Design the end wall of a coolant tank, the one with the drain.

- The tank's body is a trough folded from 2 mm steel sheet, 370 long. Outside, it is 260 wide and 170 high, with lower corners of radius 4. At the top, a rim 22 wide is turned out along each side for the lid, which also covers the wall's top edge. The wall closes its open end, tight.
- The drain is a steel socket, 28 outside and 12 long, threaded G3/8, for a plug that is undone with a 19 mm spanner.
- A foot 40 wide stands out from the middle of the wall at floor level. A screw through it holds the tank down.
- Up to 15 litres of water-based coolant with fine scale. The tank is drained for cleaning, and the plug is reached from this end.

Yearly need: 400.

The wall is a flat blank of 2 mm DC01, the same sheet as the trough, so both heat alike when welded. It has the trough's outside outline without the rims, 260 x 170 with 4 mm lower corners, and sits on the trough's end, where the seam can be welded from outside all round.

The drain hole is 18 mm, just over the G3/8 thread's 16.7, so the wall doesn't narrow the socket. It lies 80 mm to one side of the middle. That leaves 46 mm between socket and foot for the spanner and the foot's screw.

Its centre is 20 mm above the tank's underside, which leaves 6 mm below the socket for its weld. The cost is that the lowest 10 mm or so can't run out: about 1 litre stays behind and is mopped up with the sludge.

The part in CadQuery (millimetres):

```python
"""Tank drain end."""

import cadquery as cq

SHEET = 2
TANK_W = 260
TANK_H = 170
TANK_DRAIN = (-80, 20)


def trough_end(w, h):
    return (
        cq.Workplane("XY")
        .rect(w, h)
        .extrude(SHEET)
        .translate((0, h / 2, 0))
        .edges("|Z and <Y")
        .fillet(2 * SHEET)
    )


result = (
    trough_end(TANK_W, TANK_H)
    .cut(cq.Workplane("XY").moveTo(*TANK_DRAIN).circle(18 / 2).extrude(SHEET))
)
```
